An open furnace boat has a U-shaped trough that needs closing at both ends, which takes 600 of this part a year. Measured from the middle of the underside at the joint plane, the trough's end is 35 mm wide and 10 mm high, with 2 mm walls and lower corners of R4 outside and R2 inside; it expands 0.55 millionths per kelvin. The joint must hold liquid, and its weld leaves an R2 fillet of quartz along the inside. On the outer face of one wall stand the two 3.5 mm round feet of a handle, 4.2 mm either side of centre and 6.2 mm up. They bring a 20 N pull, or 120 N·mm from a knock. The boat must enter a furnace tube without its ends scraping the mouth, and it works at up to 1,100 °C in oxygen or vacuum, with nitric acid cleaning.

The wall has to seal to the trough, lead the boat into the tube and give the handle a flat seat. Fused quartz matches the trough's expansion and bears the heat and acid.

I cut it from 3 mm polished plate to the trough's 35 x 10 mm outline, with its R4 lower corners. The upright corners and lower edges are then bevelled in one holding, and the flame runs the bevels into R3 rounds. These use the whole thickness and end at the joint plane, so the trough's 2 mm edge lands on full material. A 2 mm plate would allow only R2.

The rim edges are R0.6. Between the rounds the outer face stays flat from 3 to 9.4 mm up, which leaves 1.45 mm above and below each foot. The lower round thins the wall to 2.83 mm at the floor's top, but the weld's inner fillet more than makes that up, so 3 mm counts throughout. Taken as a strip 11.9 mm wide under both feet, it bears 20 N x 4.2 mm from the floor at 4.7 MPa. The knock's 120 N·mm governs at 6.7 MPa, just below the 6.9 MPa I allow.

CAD program (build123d, mm):

```python
"""End wall. A flat plate with rounded edges; its seam face is x = 0, and covers the whole end of the trough."""

from build123d import *

LENGTH = 30
WIDTH = 35
HEIGHT = 10
WALL = 2  # floor, sides and seams
END_WALL = 3
END_R = END_WALL
BOTTOM_R = 4  # outside of the trough's bends
RIM_R = 0.6  # left by the fire polish
TROUGH_L = LENGTH - 2 * END_WALL
ROOM_W = WIDTH - 2 * WALL


def tray():
    """Trough and end walls as one, so that the rounded rim runs on across the seams."""
    with BuildPart() as body:
        Box(LENGTH, WIDTH, HEIGHT, align=(Align.CENTER, Align.CENTER, Align.MIN))
        fillet(body.edges().filter_by(Axis.X).group_by(Axis.Z)[0], BOTTOM_R)
        ends = body.faces().filter_by(Plane.YZ).edges()
        fillet(ends - ends.group_by(Axis.Z)[-1], END_R)
        # The room is drawn without the torch's ripples and the welds' fillets
        with BuildSketch(Plane.YZ) as room:
            with Locations((0, WALL)):
                Rectangle(ROOM_W, HEIGHT, align=(Align.CENTER, Align.MIN))
            fillet(room.vertices().group_by(Axis.Y)[0], BOTTOM_R - WALL)
        extrude(amount=TROUGH_L / 2, both=True, mode=Mode.SUBTRACT)
        fillet(body.edges().group_by(Axis.Z)[-1], RIM_R)
    return body.part


with BuildPart() as wall:
    with Locations((-TROUGH_L / 2, 0, 0)):
        add(tray())
    split(bisect_by=Plane.YZ, keep=Keep.TOP)

result = wall.part
```
